Each end of a router's vertical lead screw runs in a 608 ball bearing, and a piece inside each bearing must pass the screw's thrust to it. The screw is 8 mm across, with two flats 120° apart, 7 mm long and 2.75 mm from its axis. At the bearing's face the inner ring ends at 12.5 mm diameter and the outer ring begins at 12.9 mm; the piece may touch only the inner one. A column stands 11.5 mm from the screw's axis, on the side away from the flats. Thrust is 120 N in work and up to 1,150 N if the motor stalls. End play is set by moving the piece during assembly. Make 120 a year.

The collar must grip the screw, yet stay adjustable until the end play is right, so it is held by set screws. It is turned from free-cutting steel, reamed, cross-tapped in a jig and zinc plated.

- **Nose:** 11 mm across and 1 mm long. It lies within the 12.5 mm inner ring and holds the body 1 mm off the outer one.
- **Body:** 18 mm across and 9 mm long. That leaves 2.5 mm to the column, and 5 mm of wall for the threads.
- **Set screws:** two M5 at 120° bear on the flats, and together push the screw against the far side of the bore. An M5 × 6 on a flat at 2.75 mm ends at 8.75 mm, inside the 9 mm radius, so nothing stands out as it turns. Whether they hold 1,150 N is to be tested.
- **Bore:** 8.02 mm, to slide on without tilting, with a small lead-in.

CAD program (build123d, mm):

```python
"""Lock collar. Its nose at z = 0 bears on the inner ring of a 608 bearing."""

from build123d import *

HOLE = {"M3": 3, "M4": 4, "M5": 5, "clear 3": 3.4, "clear 4": 4.5, "clear 5": 5.5, "axle": 5.1, "eccentric": 8, "sunk 4": 4.5, "sunk 5": 5.5, "driver": 14}
SHIM = 1
LEAD_IN = 0.3
COLLAR_D, COLLAR_L, COLLAR_NOSE, COLLAR_BORE = 18, 9, 11, 8.02
COLLAR_SCREWS = (30, 150)
UP = (Align.CENTER, Align.CENTER, Align.MIN)

with BuildPart() as collar:
    Cylinder(COLLAR_NOSE / 2, SHIM, align=UP)
    with Locations((0, 0, SHIM)):
        Cylinder(COLLAR_D / 2, COLLAR_L, align=UP)
    chamfer(collar.edges().group_by(Axis.Z)[-1], LEAD_IN)
    with Locations((0, 0, SHIM + COLLAR_L)):
        CounterSinkHole(COLLAR_BORE / 2, COLLAR_BORE / 2 + LEAD_IN, SHIM + COLLAR_L, 90)
    with Locations(*[Location((0, 0, SHIM + COLLAR_L / 2), angle) * Rot(0, 90, 0) for angle in COLLAR_SCREWS]):
        Cylinder(HOLE["M5"] / 2, COLLAR_D, align=UP, mode=Mode.SUBTRACT)

result = collar.part
```
